- A stub on top of a drone's right wing that carries a satellite antenna, 33 mm across, 55 mm high and 24 g.
- Datum: the antenna's upright axis, with z up from the wing's chord plane.
- The antenna's underside must stand at z 53, about 20 mm above the skin.
- It screws onto a bulkhead jack with a 6.35 mm thread and an 8 mm hexagon, 2 mm thick. The jack mustn't turn when the antenna is tightened by hand, as nobody can reach it from inside later.
- The stub comes up through the curved, sloping upper skin, whose hole is cut to suit.
- Two upright ribs stand under the skin, their faces 20 mm to each side of the axis. The part may be bonded to both.
- A 1.8 mm coax cable rises inside.
- Rain, sun, knocks in transport; 150 a year.

Knocks on a tall antenna try to lever the stub out of a thin skin. So its foot spreads under the skin as a 2 mm flange, 39.75 mm wide and 48 long. It fills the gap between the ribs and is bonded to them and to the skin, whose curve it follows.

The stub is 36 mm across, a little wider than the antenna, so the antenna sits on its roof all round. Its wall is 1.2 mm and the roof 2 mm, and it is open below for the coax. Under the roof a 14 mm boss has a hexagonal pocket, 8.25 mm across flats. The jack is bonded in there and can't turn.

The bore, the pocket and the curved flange could all be drawn along the upright axis from a two-part mould, but 150 a year hardly pay for one. Sintered PA12 needs no mould and gives them in one piece.

CAD program (CadQuery, mm):

```python
"""Right antenna base, built as the left one and mirrored. x runs along the span (left wing positive), y aft from the aircraft's nose, z up from the chord plane; the antenna's axis stands at x = -402, y = 1080."""

import math
import cadquery as cq

TE = 1372
PLAN = [(0, 0), (40, 62), (150, 110), (300, 131), (450, 151), (550, 168), (650, 214), (800, 325), (1000, 493), (1200, 685), (TE, 858)]  # y, half width
CROWN = [(0, 0), (40, 41), (150, 76), (300, 96), (550, 94), (800, 77), (1100, 47), (TE, 0)]  # y, height on the centre line
KEEL = [(0, 0), (40, 51), (150, 80), (300, 95), (550, 80), (800, 51), (1100, 28), (TE, 0)]  # y, depth on the centre line
WEDGE = {1: 0.18, -1: 0.10}  # slope of the upper and the lower wing surface at the trailing edge
HUMP = 170  # half width at which the body fades into the wing
CHINE, CHINE_END = 7, 640  # the forebody's halves meet in a crease, this far short of their widest line
BOND = 0.2  # epoxy line under the skins
PLAY = 0.25
NACELLE_X = 402
RIB_GAP = 40
ANTENNA_Y = 1080
BASE_D = 36
BASE_TOP = 53
BASE_WALL, BASE_FLANGE = 1.2, 48
SMA, SMA_FLATS, JACK_BOSS = 6.35, 8, (14, 2.5)  # 1/4-36 thread and its hexagon; diameter and height of the boss whose pocket keeps the jack from turning


def batten(rows):
    """A fair curve through (y, size) rows, round at the nose."""
    s, v = [math.sqrt(r[0]) for r in rows], [r[1] for r in rows]
    bend = [0.0] * len(s)
    for _ in range(60):
        for k in range(1, len(s) - 1):
            a, b = s[k] - s[k - 1], s[k + 1] - s[k]
            bend[k] = (6 * ((v[k + 1] - v[k]) / b - (v[k] - v[k - 1]) / a) - a * bend[k - 1] - b * bend[k + 1]) / (2 * (a + b))

    def size(y):
        r = math.sqrt(max(y, 1e-6))
        k = min(max(sum(knot <= r for knot in s), 1), len(s) - 1)
        h = s[k] - s[k - 1]
        a, b = (s[k] - r) / h, (r - s[k - 1]) / h
        return a * v[k - 1] + b * v[k] + ((a**3 - a) * bend[k - 1] + (b**3 - b) * bend[k]) * h * h / 6

    return size


half_width, ridge = batten(PLAN), {1: batten(CROWN), -1: batten(KEEL)}


def mould(x, y, side):
    """How far the inside of the upper (1) or lower (-1) skin lies from the chord plane: a round-nosed wing section with the body's hump on it."""
    w, chine = half_width(y), CHINE * math.sin(math.pi * min(y / CHINE_END, 1)) ** 2

    def wing(x):
        behind_edge = 1.15 * max(w * w - x * x, 0) / (w + math.hypot(x, 80))
        return WEDGE[side] * (TE - y) * math.sqrt(behind_edge / math.hypot(behind_edge + TE - y, 30))

    hump = (ridge[side](y) + chine - wing(0)) * math.sqrt(max(1 - (x / w) ** 2, 0)) * math.exp(-((x / HUMP) ** 4))
    return wing(x) + hump - chine - BOND


def surface(x, y, side, out):
    """The same for a surface that lies `out` outside the mould."""
    slope = math.hypot(mould(x + 0.05, y, side) - mould(x - 0.05, y, side), mould(x, y + 0.05, side) - mould(x, y - 0.05, side)) / 0.1
    return mould(x, y, side) + out * math.hypot(1, slope)


def closed(*curves):
    """A wire of fair curves through lists of points, each joined to the next by a straight line."""
    edges = []
    for points, following in zip(curves, (*curves[1:], curves[0])):
        edges.append(cq.Edge.makeSpline([cq.Vector(*p) for p in points], parameters=list(range(len(points)))))
        edges.append(cq.Edge.makeLine(cq.Vector(*points[-1]), cq.Vector(*following[0])))
    return cq.Wire.assembleEdges(edges)


def layer(patch, first, second):
    """The solid between two surfaces, each (side, out), over a patch (x, y, width, length)."""
    x0, y0, width, length = patch
    xs, ys = [x0 + width * k / 8 for k in range(-4, 5)], [y0 + length * k / 8 for k in range(-4, 5)]
    across = lambda y, side, out: [(x, y, side * surface(x, y, side, out)) for x in xs]
    return cq.Solid.makeLoft([closed(across(y, *first), across(y, *second)[::-1]) for y in ys])


def make_left_antenna_base():
    """It comes up through the skin; its flange is bonded to the skin and between the nacelle ribs. The jack's hexagon is bonded into a pocket under its roof."""
    patch, under = (NACELLE_X, ANTENNA_Y, RIB_GAP - PLAY, BASE_FLANGE), (1, -BOND - 2)
    flange, below = layer(patch, under, (1, -BOND)), layer(patch, (1, -20), (1, -BOND - 1))
    top = cq.Workplane("XY", origin=(NACELLE_X, ANTENNA_Y, BASE_TOP))
    roof = cq.Workplane("XY", origin=(NACELLE_X, ANTENNA_Y, BASE_TOP - 2))
    boss = roof.circle(JACK_BOSS[0] / 2).polygon(6, (SMA_FLATS + PLAY) / math.cos(math.pi / 6)).extrude(-JACK_BOSS[1])
    return (
        top.circle(BASE_D / 2).extrude(-28)
        .faces(">Z").edges().chamfer(0.8)
        .cut(cq.Workplane(obj=below))
        .union(cq.Workplane(obj=flange))
        .cut(roof.circle(BASE_D / 2 - BASE_WALL).extrude(-BASE_TOP))
        .cut(roof.circle(SMA / 2 + 0.15).extrude(3))
        .union(boss)
    )


result = make_left_antenna_base().mirror("YZ")
```
